Wanted: a spacer that sets an encoder's circuit board 5.2 mm off a motor's end shield. The read head on the board looks at a turning glass disc across 0.8 mm, so height and position both matter, warm or cold. Dust and stray light must be kept from the disc.

Datum is the shield's face, centred on the shaft. Angles run anticlockwise as seen from the motor, through the shield toward the board.

- Shield: a rim of 50 mm bore, 3.4 high, surrounds you. Three M2 threads on a 40 mm circle at 45°, 165° and 285°. Two holes, 1.6 mm across and 2.2 deep, on a 45 mm circle at 15° and 195°.
- Board: 50 mm across, 1 mm thick, with matching 2.4 and 1.6 mm holes. The screws go through board and spacer.
- Inside: keep radius 21 free for a clamping plate, except at the three screws.
- A screw head, 5.6 across and 2.4 high, stands at radius 20.5, −105°.

60,000 a year.

Warmth and clamping must not change the 0.8 mm gap, so I take PPS with 40% glass, which creeps and swells little. It is moulded in one piece.

A ring 49.6 mm across drops into the shield's 50 mm rim. It is 1.6 mm thick at the shield, and from there a closed wall, about 1.1 mm thick, rises to the board and keeps dust and light out. The ring's bore is 43 mm.

Three 5 mm posts stand under the board's screws, so the clamping force goes straight to the shield. Two 1.5 mm pegs do the locating. Each runs right through the part, 1.8 mm into the shield and 1 mm into the board, so both are set by the same pin.

The ring has a flat, 24.2 mm from the axis, for the gate. A stub of 0.5 mm there still clears the rim by 0.3 mm. A round pocket makes room for the screw head.

The part in build123d (millimetres):

```python
"""Board spacer."""

import functools
import math
from build123d import *

COVER_H = 11.2
EARTH_R = 20.5
EARTH_ANGLE = -105
SPIGOT_BORE = 50
BOARD_T = 1
BOARD_Z = 5
BOARD_PCD = 40
BOARD_ANGLE = 45
BOARD_HOLE = 2.4
BOARD_TOP = BOARD_Z + BOARD_T
SPACER_BORE, SPACER_T, SPACER_POST, SPACER_WALL, SPACER_PLAY = 43, 1.6, 5, 1.2, 0.4
SPACER_FLAT = 24.2  # from the axis: the gate's vestige, 0.5 at most, stays clear of the shield's spigot
LOCATOR_D, LOCATOR_L, LOCATOR_POST, LOCATOR_PCD, LOCATOR_ANGLE = 1.5, 1.8, 3, 45, 15  # pegs into shield and board
PAN_HEAD = {1.6: (3.2, 1.3), 2: (4, 1.6), 2.5: (5, 2.1), 3: (5.6, 2.4)}  # ISO 7045
LOW = (Align.CENTER, Align.CENTER, Align.MIN)
HIGH = (Align.CENTER, Align.CENTER, Align.MAX)


def polar(r, angle):
    return r * math.cos(math.radians(angle)), r * math.sin(math.radians(angle))


def circle_of(pcd, count, start):
    return [polar(pcd / 2, start + 360 / count * k) for k in range(count)]


def lean(height, angle):
    return height * math.tan(math.radians(angle))


BOARD_SCREWS = circle_of(BOARD_PCD, 3, BOARD_ANGLE)
LOCATORS = circle_of(LOCATOR_PCD, 2, LOCATOR_ANGLE)
EARTH_SCREW = polar(EARTH_R, EARTH_ANGLE)


def spacer_outline(inset, plane):
    """A circle with a flat for the gate."""
    with BuildSketch(plane) as section:
        Circle((SPIGOT_BORE - SPACER_PLAY) / 2 - inset)
        with Locations((inset - SPACER_FLAT, 0)):
            Rectangle(2, SPIGOT_BORE, align=(Align.MAX, Align.CENTER), mode=Mode.SUBTRACT)
    return section.sketch


@functools.cache
def make_board_spacer():
    """A ring in the shield's spigot, three posts, two pegs that set the board to the shield, and a wall against dust and stray light. z = 0 lies on the shield, and the board lies below, toward -z."""
    height = COVER_H - BOARD_TOP
    with BuildPart() as spacer:
        extrude(spacer_outline(0, Plane.XY.rotated((180, 0, 0))), amount=height, taper=1)
        extrude(spacer_outline(SPACER_WALL - lean(height - SPACER_T, 1), Plane.XY.offset(-height)), amount=height - SPACER_T, taper=1, mode=Mode.SUBTRACT)
        Cone(SPACER_BORE / 2 + lean(height, 1), SPACER_BORE / 2, height, align=HIGH, mode=Mode.SUBTRACT)
        with Locations(*BOARD_SCREWS):
            Cone(SPACER_POST / 2 - lean(height, 1), SPACER_POST / 2, height, align=HIGH)
            Cone(BOARD_HOLE / 2 + lean(height, 1), BOARD_HOLE / 2, height, align=HIGH, mode=Mode.SUBTRACT)
        with Locations(*LOCATORS):
            Cone(LOCATOR_POST / 2 - lean(height, 1), LOCATOR_POST / 2, height, align=HIGH)
            Cylinder(LOCATOR_D / 2, LOCATOR_L, align=LOW)
            Cylinder(LOCATOR_D / 2, height + BOARD_T, align=HIGH)
        ends = spacer.edges().group_by(Axis.Z)
        chamfer(ends[0] + ends[-1], 0.3)
        with Locations(EARTH_SCREW):  # room for the earth screw's head
            Cone(PAN_HEAD[3][0] / 2 + 0.25, PAN_HEAD[3][0] / 2 + 0.2, SPACER_T + 1, align=HIGH, mode=Mode.SUBTRACT)
    return spacer.part


result = make_board_spacer()
```
